Needed: 1,000 a year of the piece that closes a small worm drive in a prosthetic hand's digit. It supports the worm's heel, backs the thrust bearing and carries the gearmotor.
- Datum: the worm's axis, +x toward the worm's nose.
- Housing: end face at x = -15.9; 10.2 mm pilot bore 2.2 deep; then M10 x 0.75 to x = -8.5. In the thumb the end face is the floor of a 12.2 mm tube, 28.5 mm deep, through which this part and its key must pass.
- Thrust bearing: 9 mm across, its rear face at x = -9.7.
- Worm's tail: 3.98 mm, ground, running back to x = -14.6, up to 310 rpm.
- Motor: 12 mm across, front face at x = -17.9, with an M6 x 0.5 nose 3 mm long. It goes in after this part has been tightened.
- Thrust toward the motor: up to 139 N in use, 490 N in an overload.
- Greased, under a glove, no seals.

Because the worm's tail runs directly in it, this piece is phosphor bronze, which saves a separate bush. Everything but the two key notches is round about one axis, so it is turned, and the notches are milled.

The 4.04 mm bore gives the tail 0.06 mm of play over 3.2 mm. Threads centre poorly, so a pilot of 10.18 mm does that job, 1.6 mm long, and a 12 mm flange 2 mm thick stops against the housing and sets the bearing's place. A neck of 8.8 mm parts pilot and thread. The thread is 3.4 mm long. At 490 N its shear stress is about 10 MPa, taking half of a 9.5 mm cylinder's surface.

The back is tapped M6 x 0.5, 3.8 mm deep, for the 3 mm motor nose. Two notches, 2.1 mm wide and 1.4 mm deep, take a pin key. They face the motor, so the gland has to be tightened first, and the motor is never used as a spanner.

The model, in CadQuery:

```python
"""Motor gland. Centred by its pilot and keyed down on its flange before the motor goes in, it is the worm's heel bearing and the thrust bearing's seat, and carries the motor."""

import cadquery as cq

LEAD_IN = 0.3
WORM_HUB = -5.7
THRUST_L = 4
GLAND_THREAD = 10
GLAND_FRONT = WORM_HUB - THRUST_L
GLAND_SEAT = -15.9
GLAND_NECK_D, GLAND_NECK_L, GLAND_FLANGE_T = 8.8, 1.2, 2
KEY_R, KEY_NOTCH_W, KEY_NOTCH_DEPTH = 5, 2.1, 1.4  # for a straight key, 12 across, with two 2 mm pins in its end
PILOT_D = 10.2
PILOT_L = 1.6
PILOT_PLAY = 0.02
GLAND_BORE = 4.04
NOSE_TAPPED_TO = -14.1
NOSE_DRILLED_TO = -13.2
MOTOR_D = 12
MOTOR_NOSE_D = 6
MOTOR_NOSE_PITCH = 0.5
MOTOR_FACE = GLAND_SEAT - GLAND_FLANGE_T


def gland_profile():
    shoulder, pilot = GLAND_SEAT + PILOT_L, PILOT_D - PILOT_PLAY
    return [(GLAND_FRONT, GLAND_THREAD - 1), (GLAND_FRONT - 0.5, GLAND_THREAD), (shoulder + GLAND_NECK_L, GLAND_THREAD), (shoulder + GLAND_NECK_L, GLAND_NECK_D), (shoulder, GLAND_NECK_D),
            (shoulder, pilot), (GLAND_SEAT, pilot), (GLAND_SEAT, MOTOR_D), (MOTOR_FACE, MOTOR_D)]


key_notches = (
    cq.Workplane("YZ", origin=(MOTOR_FACE, 0, 0))
    .rarray(2 * KEY_R + MOTOR_D, 1, 2, 1)
    .slot2D(MOTOR_D + KEY_NOTCH_W, KEY_NOTCH_W)
    .extrude(KEY_NOTCH_DEPTH)
)

gland = (
    cq.Workplane("XY")
    .polyline([(GLAND_FRONT, 0), *[(x, d / 2) for x, d in gland_profile()], (MOTOR_FACE, 0)])
    .close()
    .revolve(360, (0, 0, 0), (1, 0, 0))
    .faces(">X").workplane()
    .cskHole(GLAND_BORE, GLAND_BORE + 2 * LEAD_IN, 90)
    # A blind thread: tapped to depth, drilled deeper.
    .faces("<X").workplane()
    .hole(MOTOR_NOSE_D, NOSE_TAPPED_TO - MOTOR_FACE)
    .faces("<X").workplane()
    .hole(MOTOR_NOSE_D - MOTOR_NOSE_PITCH, NOSE_DRILLED_TO - MOTOR_FACE)
    .cut(key_notches)
)

result = gland
```
